Between the two jaws of a gripper, the drive lies open at the top and needs covering. Heights count from the gripper's base, distances from its middle.
- It rests on two aluminium rails at 53, either side of a 15 mm slot; the body is 50 wide.
- M3 threads in the rails on 21 x 25, countersunk at the mouth.
- The drive rises to 52.5.
- Jaws closed: their upright faces stand 17 out. Inward of these, their noses run at 52.7 to a step down 7.1 out. They open 10 each.
- Nothing 1 mm thick may get in, open or closed.
- Fingers pass over it at 55.
- Workshop dirt and coolant splashes; 800 a year.

The open position sets the length. The step in each nose then stands 17.1 out, and the plate must nearly reach it without touching the jaws' faces at 17 when closed. At 33 long the plate ends at 16.5: 0.5 clear when closed. When open, the gap is 0.6 along and 0.3 up, 0.67 across, so a 1 mm wire stays out.

Sheet 1.5 thick puts the top at 54.5, half a millimetre under the fingers. An M3 countersunk head is 1.7 high, so its foot passes through a 4.4 hole into the countersunk mouth of the thread.

Stainless 304 needs no coating against splashes. The blank, 33 x 36 with 2 mm corner chamfers, is laser-cut from brushed sheet, countersunk in a jig and tumbled.

The model, in build123d:

```python
"""Top plate. Its underside is at z = 0 here, which is 53 above the gripper's base."""

from build123d import *

PLATE_L, PLATE_W, PLATE_T, PLATE_CORNER = 33, 36, 1.5, 2
PLATE_SCREW_X, PLATE_SCREW_Y, PLATE_CSK_D = 21, 25, 6.4
PLATE_HOLE_D = 4.4
SIDES = (-1, 1)


def pair(pitch, y):
    return [(s * pitch / 2, y) for s in SIDES]


def four(x_pitch, y_pitch):
    return pair(x_pitch, -y_pitch / 2) + pair(x_pitch, y_pitch / 2)[::-1]


def on(plane, spots):
    return [plane.location * Pos(x, y) for x, y in spots]


with BuildPart() as plate:
    with BuildSketch() as outline:
        Rectangle(PLATE_L, PLATE_W)
        chamfer(outline.vertices(), PLATE_CORNER)
    extrude(amount=PLATE_T)
    with Locations(on(Plane.XY.offset(PLATE_T), four(PLATE_SCREW_X, PLATE_SCREW_Y))):
        CounterSinkHole(PLATE_HOLE_D / 2, PLATE_CSK_D / 2, counter_sink_angle=90)  # DIN 7991 M3

result = plate.part
```
